- Carries a driven wheel outboard of its bearings and brings the gearbox's torque to it.
- Datum: the inner face of the bearing housing; z runs outward along the axle.
- Gearbox: pilot ends at z = 3, with a recess in its face, 40 mm in diameter and 2 mm deep, that clears the end of this part. Its shaft, 14 mm in diameter, reaches z = 33 with a 5 x 5 x 20 key centred at z = 20.
- Two ball bearings, 25 mm bore, fill z = 6 to 30.
- A lip seal for a 30 mm shaft fills z = 31 to 38, where the housing ends.
- Wheel hub: seating face at z = 52, with a 30 mm centring bore 4.5 mm deep and six M6 screws on a 44 mm circle, which reach in to z = 44. Wheel's middle at z = 57.
- Loads: 1,123 N radial at the wheel, 30 N m peak torque.
- Dusty warehouse floor.
- 120 a year.

Bearings, seal and hub must run true to each other, which makes this a turned part with journal, seal track and spigot ground afterwards. I choose C45 for the key's pressure: 30 N m at 7 mm radius is 4,290 N on about 15 x 2 mm, or 143 MPa. Untreated, it is too soft for the seal: with dust under the lip, a groove would wear into the track. The seal track is therefore induction hardened to 55 HRC, about 1 mm deep in its 5 mm wall, and then ground. The shaft begins at z = 3, level with the end of the gearbox's pilot, and the recess there keeps the two 2 mm apart.

A 25 mm journal takes both bearings. They sit against the step up to the 30 mm seal track, and a circlip groove holds them at the other end. The groove lies inboard of the key, so no torque passes it.

A 58 mm flange, 10 mm thick, gives each M6 screw 8 mm of thread. A 4 mm spigot centres the hub. The bore is 14 mm with a keyway as far as the gearbox shaft reaches, and opens to 20 mm beyond it.

Bending peaks at the outer bearing: 1,123 x 33 = 37 N m on 1,383 mm³, or 27 MPa before the keyway is taken off.

CAD program (OpenSCAD, mm):

```openscad
// Wheel shaft.

$fn = 96;
eps = 0.01;

LEAD_IN = 0.5;
SLIP = 0.03;
BEARING_BORE = 25;
BEARING_W = 12;
BEARING_Z = 6;
SHOULDER_Z = BEARING_Z + 2 * BEARING_W;
SEAL_BORE = 30;  // the shaft's track is induction hardened to 55 HRC, then ground
CLIP_GROOVE = 23.9;
CLIP_GROOVE_W = 1.3;
PILOT_H = 3;
SHAFT_D = 14;
SHAFT_L = 30;
KEY_W = 5;
KEYWAY_TO = 9.3;
JOURNAL_D = BEARING_BORE + 0.01;  // k6
FLANGE_D = 58;
FLANGE_Z = 42;
FLANGE_T = 10;
SPIGOT_D = 30;
SPIGOT_L = 4;
SHAFT_RELIEF_D = 20;
KEYED_TO = PILOT_H + SHAFT_L;
HUB_PCD = 44;
HUB_BOLTS = 6;

// Places on a pitch circle.
module on_circle(d, count, start = 0) {
    for (k = [0 : count - 1])
        rotate([0, 0, start + 360 * k / count])
            translate([d / 2, 0, 0])
                children();
}

SHAFT_END = FLANGE_Z + FLANGE_T + SPIGOT_L;
SHAFT_BEARING_SIDE = [  // (radius, z), from the gearbox end out to the flange
    [JOURNAL_D / 2 - LEAD_IN, PILOT_H],
    [JOURNAL_D / 2, PILOT_H + LEAD_IN],
    [JOURNAL_D / 2, SHOULDER_Z],
    [SEAL_BORE / 2 - LEAD_IN, SHOULDER_Z],
    [SEAL_BORE / 2, SHOULDER_Z + 1],
    [SEAL_BORE / 2, FLANGE_Z],
    [FLANGE_D / 2 - LEAD_IN, FLANGE_Z],
    [FLANGE_D / 2, FLANGE_Z + LEAD_IN],
];
SHAFT_WHEEL_SIDE = [  // from the flange out to the wheel end
    [FLANGE_D / 2, SHAFT_END - SPIGOT_L - LEAD_IN],
    [FLANGE_D / 2 - LEAD_IN, SHAFT_END - SPIGOT_L],
    [(SPIGOT_D - SLIP) / 2, SHAFT_END - SPIGOT_L],
    [(SPIGOT_D - SLIP) / 2, SHAFT_END - LEAD_IN],
    [(SPIGOT_D - SLIP) / 2 - LEAD_IN, SHAFT_END],
];

bore = [
    [SHAFT_RELIEF_D / 2, SHAFT_END],
    [SHAFT_RELIEF_D / 2, KEYED_TO],
    [SHAFT_D / 2, KEYED_TO],
    [SHAFT_D / 2, PILOT_H + LEAD_IN],
    [SHAFT_D / 2 + LEAD_IN, PILOT_H],
];

module shaft() {
    difference() {
        rotate_extrude()
            polygon(concat(SHAFT_BEARING_SIDE, SHAFT_WHEEL_SIDE, bore));

        // circlip groove
        translate([0, 0, BEARING_Z - CLIP_GROOVE_W])
            linear_extrude(CLIP_GROOVE_W)
                difference() {
                    circle(BEARING_BORE);
                    circle(d = CLIP_GROOVE);
                }

        // keyway
        translate([0, -KEY_W / 2, 0])
            cube([KEYWAY_TO, KEY_W, KEYED_TO + eps]);

        on_circle(HUB_PCD, HUB_BOLTS, 30)
            translate([0, 0, FLANGE_Z - eps])
                cylinder(d = 6, h = FLANGE_T + 2 * eps);  // M6
    }
}

shaft();
```
